Shoulder-to-elbow link of a 3 kg robot arm. Datum: axis 2 in the arm's middle plane; y left, z up. Axis 3 is parallel, at z = 270.

- Shoulder reducer: output face y = -74, 68 mm across, six M6 and two 6 mm dowels on a 46 mm circle; its body is 86 mm across. The heads of the screws that hold it to the turret reach y = -53 and are 105 mm across.
- Elbow reducer, fitted from the right: 63 mm body, flange seat y = -63, six M4 on 71 mm.
- Elbow motor, 40 mm square, 104 long, belt-driven 156 mm below axis 3. Its plate seats at y = -66, four M4 at 62 x 28.
- A left-hand support bolts on at y = 52, z = 114: four M5 at 62 x 36.
- The turret, radius 62, turns between y = -51 and 52.
- A cover closes the right side at y = -86.
- Rubber end stops with M4 studs, front and rear, at z = 126.
- Peak torque 167 N m.
- 100 a year, no metal moulds.

The link must pass beside the turret and then cross over it to the left support. I make it a hollow cheek on the right with a cross member through the middle, in one A356 sand casting. The motor lies inside the cross member, which needs the room anyway.

Between the joints the cheek is an open trough with 5 mm walls and an 8 mm floor. It is rounded to 64 mm at the shoulder and 48 mm at the elbow. At the waist, about 92 mm wide, 167 N m gives roughly 8 MPa, so casting sets the walls, not strength.

Its open side takes the core, the belt and the reducer screws, and the cover is screwed on at four places level with the rim, two on the shoulder and two on posts in the trough. Walls have 1.5° of draft, except in the motor's passage, which is straight: its core needs a box that parts along the passage's diagonal. The cross member has a 3 mm round where it meets the cheek, and so has the foot of the shoulder reducer's pad: in a sharp corner between thick and thin the casting may crack as it cools. The cheek's edge on that side is rounded by 3 mm too; 4 mm would leave 2.5 mm of flat beside the cross member, and the round at its foot takes 2.9 mm. The program leaves sharp inside corners round all that stands in the trough; the core box must have 3 mm rounds there, or the casting may crack as it cools. Seats carry 2 mm of stock and are machined from the two sides. A shallow pilot centres the shoulder reducer, and the dowel holes fix its angle.

CAD program (CadQuery, mm):

```python
"""Lower arm."""

import math
import cadquery as cq

LOWER_ARM = 270
STOCK, DRAFT, LEAD_IN = 2, 1.5, 0.5  # machining stock and draft of the castings, chamfer of the seats
PITCH = {3: 0.5, 4: 0.7, 5: 0.8}
CLEAR = {6: 6.6}

# Strain-wave units; "nose" runs from the output face to the flange, "pin" is one of the two dowels in the output face
SIZE_25 = dict(out_d=68, out_circle=46, pin=6, pin_length=16, pin_circle=46)
SIZE_17 = dict(flange_d=79, body_d=63, nose=22, circle=71)
OUT_PILOT = 1.5
PIN_PLAY = 0.03
MARK_D, MARK_DEPTH = 2, 1  # two dimples face each other across each joint when it stands at zero
ELBOW_BELT = 156
PLATE_SCREWS = (28, 62)
LEFT_FACE = 52
OUT_2 = -74
OUT_3 = -41
SHOULDER_R = 64
FLANK_R = 1100
RIGHT_TOP_R = 48
CHEEK_WALL = 6
RIGHT_IN = -53
RIGHT_RIM = -86
CROSS, CROSS_Z, CROSS_SCREWS, MOTOR_3_Y = (79, 64), LOWER_ARM - ELBOW_BELT, (62, 36), -66
COVER_SCREWS = [(-40, 45), (40, 45), (-23, 222), (23, 222)]
SHOULDER_STOPS = [(0, 126)]
CAST_ROUND = 3  # at the feet of cross member and reducer pad, and on the cheek's edge beside them


def side(y, at=(0, 0)):
    """A workplane across the y axis, at (x, z); it extrudes toward -y."""
    return cq.Workplane("XZ", origin=(at[0], y, at[1]))


def lean(height):
    return abs(height) * math.tan(math.radians(DRAFT))


def drafted(a, b, w, h, at=(0, 0), r=6):
    """A pad that narrows from a to b by the draft."""
    s = lean(b - a)
    foot = cq.Sketch().rect(w, h).vertices().fillet(r)
    top = cq.Sketch().rect(w - 2 * s, h - 2 * s).vertices().fillet(r - s)
    return side(a, at).placeSketch(foot, top.moved(cq.Location((0, 0, a - b)))).loft(ruled=True)


def turned(profile, at=(0, 0)):
    """Revolves a profile of (radius, y) about the y direction at (x, z)."""
    return (
        cq.Workplane("XY", origin=(at[0], 0, at[1]))
        .polyline(profile)
        .close()
        .revolve(360, (0, 0, 0), (0, 1, 0))
    )


def boss(d, a, b, at=(0, 0)):
    """A round pad that narrows from a to b by the draft."""
    return turned([(0, a), (d / 2, a), (d / 2 - lean(b - a), b), (0, b)], at)


def seat(d, a, b, at=(0, 0)):
    """A bore from its mouth a to its shoulder b, with a lead-in."""
    return turned(
        [(0, a), (d / 2 + LEAD_IN, a), (d / 2, a + math.copysign(LEAD_IN, b - a)), (d / 2, b), (0, b)], at
    )


def tapped(mouth, m, depth):
    """Blind threads at the points of a workplane; the drill goes three pitches further."""
    end, core = depth + math.copysign(3 * PITCH[m], depth), round(m - PITCH[m], 1) / 2
    return mouth.circle(m / 2).extrude(depth).union(mouth.circle(core).extrude(end))


def cheek(y, inset=0):
    """The side view of the lower arm at y: a round at each axis, joined by hollow flanks."""
    d0, d1 = SHOULDER_R + FLANK_R, RIGHT_TOP_R + FLANK_R
    cz = (d0**2 - d1**2 + LOWER_ARM**2) / (2 * LOWER_ARM)
    cx = math.sqrt(d0**2 - cz**2)
    flank = []
    for z in (0, LOWER_ARM / 2, LOWER_ARM):
        reach = (FLANK_R + inset) / math.hypot(cx, z - cz)
        flank.append((cx - cx * reach, cz + (z - cz) * reach))
    low, middle, top = flank
    return (
        side(y)
        .moveTo(*low)
        .threePointArc(middle, top)
        .threePointArc((0, LOWER_ARM + RIGHT_TOP_R - inset), (-top[0], top[1]))
        .threePointArc((-middle[0], middle[1]), (-low[0], low[1]))
        .threePointArc((0, inset - SHOULDER_R), low)
        .close()
        .val()
    )


def cheek_slab(a, b, inset=0, edge=4):
    """A cheek's outline, drafted from a to b, where its edge is rounded."""
    slab = cq.Solid.makeLoft([cheek(a, inset), cheek(b, inset + lean(b - a))], True)
    return cq.Workplane(obj=slab).faces(">Y").edges().fillet(edge)


AXIS_3, MOTOR_3 = (0, LOWER_ARM), (0, CROSS_Z)
SEAT_3 = OUT_3 - SIZE_17["nose"]
CROSS_SIDE = (CROSS[0] + 3) / 2 - lean(RIGHT_IN - 1)  # of the cross member, in the arm's middle plane


def lower_arm_skin():
    foot = cq.selectors.BoxSelector(
        (-CROSS[0] / 2 - 2.5, RIGHT_IN - 0.5, CROSS_Z - CROSS[1] / 2 - 1),
        (CROSS[0] / 2 + 2.5, RIGHT_IN + 0.5, CROSS_Z + CROSS[1] / 2 + 1),
        boundingbox=True,
    )
    pad_y = OUT_2 + OUT_PILOT + STOCK
    # cup for reducer 2
    cup = (
        turned([(0, RIGHT_IN + 1), (56, RIGHT_IN + 1), (55, OUT_2 - 3), (41, OUT_2 - 3), (39, pad_y), (0, pad_y)])
        .faces("<Y")
        .edges()
        .fillet(CAST_ROUND)
    )
    return (
        cheek_slab(RIGHT_RIM - STOCK, RIGHT_IN, edge=CAST_ROUND)
        .union(drafted(RIGHT_IN - 1, LEFT_FACE + STOCK, CROSS[0] + 3, CROSS[1], MOTOR_3, r=12))
        .edges(foot)
        .fillet(CAST_ROUND)  # foot of the cross member
        .cut(cup)
    )


def lower_arm_room():
    rim, floor = RIGHT_RIM - STOCK, RIGHT_IN - 8
    room = cheek_slab(rim, floor, CHEEK_WALL - 1, 2)
    room = room.cut(boss(2 * SHOULDER_R + 4, floor + 1, rim - 1))
    for screw in COVER_SCREWS[2:]:
        room = room.cut(boss(12, floor + 1, rim - 1, screw))
    window = side(rim, MOTOR_3).rect(48, 47).extrude(rim - LEFT_FACE - 20).edges("|Y").fillet(7)
    return (
        room.cut(boss(2 * RIGHT_TOP_R, floor + 1, SEAT_3 - STOCK, AXIS_3))
        .cut(drafted(floor + 1, MOTOR_3_Y - STOCK, 74, 56, MOTOR_3))
        .union(window)
        .union(side(RIGHT_IN + 12, AXIS_3).circle(SIZE_17["body_d"] / 2 - STOCK).extrude(RIGHT_IN + 12 - rim))
    )


def make_lower_arm():
    arm = lower_arm_skin().cut(lower_arm_room())
    arm = arm.intersect(side(LEFT_FACE).rect(1000, 1000).extrude(LEFT_FACE - RIGHT_RIM))

    # output of reducer 2
    arm = (
        arm.cut(side(OUT_2 + 6).circle(42).extrude(6 - OUT_PILOT))
        .cut(seat(SIZE_25["out_d"] + 0.03, OUT_2 + OUT_PILOT, OUT_2))
        .cut(
            side(OUT_2)
            .polarArray(SIZE_25["out_circle"] / 2, 0, 360, 6)
            .circle(CLEAR[6] / 2)
            .extrude(OUT_2 - RIGHT_RIM)
        )
        .cut(
            side(OUT_2)
            .polarArray(SIZE_25["pin_circle"] / 2, 90, 360, 2)
            .circle((SIZE_25["pin"] + PIN_PLAY) / 2)
            .extrude(SIZE_25["pin_length"] / 2 + 0.5)
        )
    )

    # seat of reducer 3
    arm = (
        arm.cut(side(SEAT_3, AXIS_3).circle(SIZE_17["flange_d"] / 2 + 1).extrude(4))
        .cut(seat(SIZE_17["body_d"] + 0.03, SEAT_3, RIGHT_IN, AXIS_3))
        .cut(
            side(RIGHT_IN, AXIS_3)
            .polarArray(SIZE_17["circle"] / 2, 0, 360, 6)
            .circle(2)
            .extrude(RIGHT_IN - SEAT_3)
        )
    )

    # motor 3, cover and cross member
    arm = (
        arm.cut(side(MOTOR_3_Y, MOTOR_3).rect(80, 62).extrude(STOCK))
        .cut(tapped(side(MOTOR_3_Y, MOTOR_3).rarray(PLATE_SCREWS[1], PLATE_SCREWS[0], 2, 2), 4, -8))
        .cut(tapped(side(RIGHT_RIM).pushPoints(COVER_SCREWS), 3, -7))
        .cut(tapped(side(LEFT_FACE, MOTOR_3).rarray(*CROSS_SCREWS, 2, 2), 5, 12))
    )
    for way in (-1, 1):
        mouth = cq.Workplane("YZ", origin=(way * (CROSS_SIDE + 1), 0, 0)).pushPoints(SHOULDER_STOPS)
        arm = arm.cut(tapped(mouth, 4, -way * 8.5))

    # zero marks
    shoulder_mark = (
        cq.Workplane("YZ", origin=(0.7 - SHOULDER_R + MARK_DEPTH, RIGHT_IN - 7, 0))
        .circle(MARK_D / 2)
        .extrude(-MARK_DEPTH - 2)
    )
    elbow_mark = (
        cq.Workplane("XY", origin=(0, RIGHT_IN - 7, LOWER_ARM + RIGHT_TOP_R - 0.7 - MARK_DEPTH))
        .circle(MARK_D / 2)
        .extrude(MARK_DEPTH + 2)
    )
    return arm.cut(shoulder_mark).cut(elbow_mark)


result = make_lower_arm()
```
